One side of a robot's wrist turns in this part, which sits in a cheek of the forearm's fork. Distances run outward from the cheek's inner face.

The cheek has a 64 mm bore from 0 to 6 mm, then an 80.5 mm recess from 6 to 12, with six M3 threads on a 72 mm circle. The wrist's journal carries a 25 x 37 x 7 mm ball bearing at 6 to 13 mm. The other side of the wrist fixes its position, so this bearing must float 0.5 mm outward but never reach the drive belt, which starts at 17 mm. A 30 x 37 x 4 mm lip seal goes inside the bearing, toward the wrist. During assembly a tube must press on the bearing's inner ring, 28.8 mm outside, from the belt side. Load is 300 N radial, at 170°/s. We need 400 a year.

All the fits are round and share one axis, so the part is turned, with its six screw holes drilled. The load is only 300 N and the part rides far out on the arm; 6061-T6 keeps it light.

A 64 mm pilot, 6 mm long, centres it in the cheek. The 80 mm flange fills the recess to 12 mm and takes the M3 screws. A 46 mm collar reaches 15 mm, which leaves 2 mm to the belt.

Seal and bearing have the same outside diameter, so one 37.01 mm bore holds both and is finished in a single pass from the inner side. The bearing's outer ring slides in it. The bore ends at 13.5 mm, 0.5 mm past the bearing, at a shoulder that stops it from walking toward the belt. The shoulder's 33 mm hole lets the pressing tube reach the inner ring.

The part in CadQuery (millimetres):

```python
"""Bearing carrier."""

import cadquery as cq

CLEARANCE = {3: 3.4, 4: 4.5, 5: 5.5, 6: 6.6, 8: 9, 10: 11, 12: 13.5, 16: 18}
LEAD_IN = 0.5
SLIP = 0.02  # H7/h6: a pilot is this much under its bore
FLOAT = 0.01  # H7: a bearing's seat is this much over its outer ring, which can slide in it
CHEEK_SCREWS = (6, 72, 30, 3)  # count, circle, first angle, size; they start at 30 degrees, so that a lug of the forearm's side cover stands between two heads
SIDE_BEARING = (25, 37, 7)

# (diameter, end) of each step outside and inside, from z = 0 upward
(PILOT, PILOT_END), (FLANGE, FLANGE_END), (COLLAR, COLLAR_END) = (64 - SLIP, 6), (80, 12), (46, 15)
(SEAT, SEAT_END), (SHOULDER, SHOULDER_END) = (SIDE_BEARING[1] + FLOAT, 13.5), (33, 15)  # its shoulder keeps the side bearing from walking out toward the belt

# (radius, z) corners, each proud edge chamfered
outer = [
    (PILOT / 2 - LEAD_IN, 0),
    (PILOT / 2, LEAD_IN),
    (PILOT / 2, PILOT_END),
    (FLANGE / 2 - LEAD_IN, PILOT_END),
    (FLANGE / 2, PILOT_END + LEAD_IN),
    (FLANGE / 2, FLANGE_END - LEAD_IN),
    (FLANGE / 2 - LEAD_IN, FLANGE_END),
    (COLLAR / 2, FLANGE_END),
    (COLLAR / 2, COLLAR_END - LEAD_IN),
    (COLLAR / 2 - LEAD_IN, COLLAR_END),
]
inner = [
    (SEAT / 2 + LEAD_IN, 0),
    (SEAT / 2, LEAD_IN),
    (SEAT / 2, SEAT_END),
    (SHOULDER / 2 + LEAD_IN, SEAT_END),
    (SHOULDER / 2, SEAT_END + LEAD_IN),
    (SHOULDER / 2, SHOULDER_END - LEAD_IN),
    (SHOULDER / 2 + LEAD_IN, SHOULDER_END),
]

piece = cq.Workplane("XZ").polyline(outer + inner[::-1]).close().revolve(360, (0, 0), (0, 1))

# screw holes through the flange
count, diameter, first, size = CHEEK_SCREWS
holes = (
    cq.Workplane("XY", origin=(0, 0, PILOT_END))
    .polarArray(diameter / 2, first, 360, count)
    .circle(CLEARANCE[size] / 2)
    .extrude(FLANGE_END - PILOT_END)
)

result = piece.cut(holes)
```
